Photometer cuvettes are filled, capped and carried in batches of 16. This part alone holds them, upright and loose, on a laboratory bench. Heights are from the bench top.

- Cuvettes: 12.5 mm square, up to 12.6 mm, 45 mm high, with 1 mm base chamfers. They stand vertical, drop in freely and lean 4° at most.
- Caps: 13 mm across, 1.5 mm above the cuvette. Their tops stay below 70 mm.
- Access: the user sits in front and sees every cuvette. At least 20 mm of each stands clear, with 16 mm for a fingertip in front and behind.
- Load: 60 N straight down on any cuvette, with no lasting set. No rocking on a flat bench.
- Footprint within 240 x 80 mm; mass under 100 g.
- Loaded at -20 °C; empty in steam at 121 °C. Washed in water, ethanol and dilute bleach, and self-draining.
- 20,000 a year.

Steam at 121 °C and bleach point to PP, and 20,000 a year pays for an injection mould. The grade must be an impact copolymer, because PP homopolymer turns brittle near 0 °C and the loaded rack goes down to -20 °C. All features lie along one vertical pull, so the mould needs no slides.

Two rows of eight, 31 mm apart, leave 18 mm between caps for a finger. A 16° deck lifts the rear row 8.9 mm into view.

Each pocket is 12.9 mm square at the floor and 16.5 mm deep. That gives a free fit and a lean under 4°, even toward a corner. A 7 mm drain leaves a ledge for the cuvette to stand on.

The body is a 2 mm shell, open below, which keeps it to 83 g. Sleeves carry the pockets, and ribs about half the wall thick tie them to the skirt.

Four corner feet lift the rim 0.8 mm. Pressed at its middle, the low front would sag about 1.6 mm at 60 N, so pads there stop 0.3 mm above the bench and take the push. Unloaded, they stay clear, so the rack can rock on them only if it warps by more than 0.3 mm.

CAD program (build123d, mm):

```python
"""Rack."""

from math import radians, tan
from build123d import *

LENGTH, WIDTH = 210, 70
HEIGHT = 39.5  # to the sharp rear edge; rounded, the crest stands at 38
SLOPE = 16
CORNER_R, EDGE_R = 6, 3.5
DRAFT = 1.5
WALL = 2  # open below
COLUMNS, PITCH = 8, 23
ROW_Y = REAR_Y, FRONT_Y = 14, -17
POCKET = 12.9  # unsprung cuvette holder for the 12.5 x 12.5 standard cuvette; the size at the floor
POCKET_DEPTH = 16.5  # at the pocket's middle
POCKET_DRAFT = 0.5  # polished along the pull
POCKET_R, LIP_R = 0.2, 1  # the upright corners clear those of a square cuvette
FLOOR_R = 0.1
DRAIN_D, DRAIN_TAPER = 7, 10  # the cuvette stands on the ledge round the drain
SLEEVE_DRAFT = 1
RIB_TIP, RIB_DRAFT = 0.8, 0.5
RIB_H = 12  # the cross ribs, at the pocket's middle, where the root is half the wall
ROOT_R = 0.5
FOOT_D, FOOT_H, FOOT_R = 3.5, 0.8, 0.5
FOOT_X, FOOT_Y = 101, 32.5  # the rear pair
PAD_L, PAD_W, PAD_SPAN = 10, 1.2, 10
PAD_GAP = 0.3  # over the bench, so that the rack stands on its four feet alone
COLUMN_X = [(n - (COLUMNS - 1) / 2) * PITCH for n in range(COLUMNS)]
DECK = Plane((0, WIDTH / 2, HEIGHT)).rotated((SLOPE, 0, 0))
STANDING = (Align.CENTER, Align.CENTER, Align.MIN)


def deck_z(y):
    return HEIGHT - (WIDTH / 2 - y) * tan(radians(SLOPE))


def floor_z(y):
    return deck_z(y) - POCKET_DEPTH


PLACES = [(x, y, floor_z(y)) for y in ROW_Y for x in COLUMN_X]


def wedge(inset):
    """The rack's outer form, or the one that lies inset inside it."""
    with BuildPart() as form:
        with BuildSketch(Plane.XY.offset(FOOT_H)):
            RectangleRounded(LENGTH - 2 * inset, WIDTH - 2 * inset, CORNER_R - inset)
        extrude(amount=HEIGHT, taper=DRAFT)
        split(bisect_by=DECK.offset(-inset), keep=Keep.BOTTOM)
        fillet(form.faces().filter_by(DECK).edges(), EDGE_R - inset)
    return form.part


def pockets(wall, angle):
    """The pockets, square to the bench, or the sleeves that lie one wall outside them."""
    floor = Plane.XY.offset(-wall)
    with BuildPart() as pocket:
        with BuildSketch(floor):
            RectangleRounded(POCKET + 2 * wall, POCKET + 2 * wall, POCKET_R + wall)
        extrude(amount=HEIGHT)
        draft(pocket.faces().filter_by(Axis.Z, reverse=True), floor, -angle)
        fillet(pocket.edges().group_by(Axis.Z)[0], FLOOR_R + wall)
    return [Pos(place) * pocket.part for place in PLACES]


def drains():
    """A tapered hole through each pocket's floor."""
    with BuildPart() as drain:
        with BuildSketch():
            Circle(DRAIN_D / 2)
        extrude(amount=-WALL)
        draft(drain.faces().filter_by(GeomType.CYLINDER), Plane.XY, -DRAIN_TAPER)
    return [Pos(place) * drain.part for place in PLACES]


def rib(length, width):
    """A drafted rib that stands on its tip."""
    with BuildPart() as blade:
        Box(length, width, HEIGHT, align=STANDING)
        draft(blade.faces().filter_by(Axis.Z, reverse=True), Plane.XY, -RIB_DRAFT)
    return blade.part


def rib_row(y, skirt_y):
    """Ribs on a row's centre lines."""
    along, across = rib(LENGTH, RIB_TIP), rib(RIB_TIP, abs(skirt_y - FRONT_Y))
    with BuildPart() as ribs:
        # One along the row reaches halfway into the pockets' floors, and ties them to the skirt's ends
        with Locations((0, y, floor_z(y) - WALL / 2)):
            add(along)
        # A shorter one crosses each place, from the front row to the skirt
        with Locations([(x, (FRONT_Y + skirt_y) / 2, deck_z(y) - WALL - RIB_H) for x in COLUMN_X]):
            add(across)
    return ribs.part


def corner_bosses(height):
    """A round boss in each corner of the skirt; its end is the foot."""
    with BuildPart() as bosses:
        with Locations((FOOT_X, FOOT_Y)):
            Cylinder(FOOT_D / 2, height, align=STANDING)
        draft(bosses.faces().filter_by(GeomType.CYLINDER), Plane.XY, -RIB_DRAFT)
        fillet(bosses.edges().group_by(Axis.Z)[0], FOOT_R)
        mirror(about=Plane.YZ)
        mirror(about=Plane.XZ)
    return bosses.part


with BuildPart() as hollow:
    add(wedge(WALL))
    # The pockets hang from the deck in sleeves; ribs tie them to each other and to the skirt
    add([*pockets(WALL, SLEEVE_DRAFT), rib_row(REAR_Y, WIDTH / 2), rib_row(FRONT_Y, -WIDTH / 2)], mode=Mode.SUBTRACT)
    fillet(hollow.edges(Select.NEW).filter_by(lambda edge: edge.length > WALL / 2), ROOT_R)  # all but the ribs' tips
    add(corner_bosses(HEIGHT), mode=Mode.SUBTRACT)
    fillet(hollow.edges(Select.NEW).filter_by_position(Axis.Z, 2 * FOOT_H, HEIGHT), ROOT_R)

with BuildPart() as rack:
    add([wedge(0), corner_bosses(FOOT_H)])
    # Pockets: a round lip leads the cuvette in, and each floor drains
    add(pockets(0, POCKET_DRAFT), mode=Mode.SUBTRACT)
    fillet(rack.faces().filter_by(DECK)[0].inner_wires().edges(), LIP_R)
    add([hollow.part, *drains()], mode=Mode.SUBTRACT)
    # Pads under the two middle places of the low front row meet the bench when a cap is pressed home
    with BuildSketch(Plane.XY.offset(PAD_GAP)):
        with Locations((0, FRONT_Y)), GridLocations(PITCH, PAD_SPAN, 2, 2):
            SlotOverall(PAD_L, PAD_W)
    extrude(amount=floor_z(FRONT_Y) - WALL - PAD_GAP, taper=-RIB_DRAFT)
    fillet(rack.edges(Select.LAST).group_by(Axis.Z)[-1], ROOT_R)

result = rack.part
```
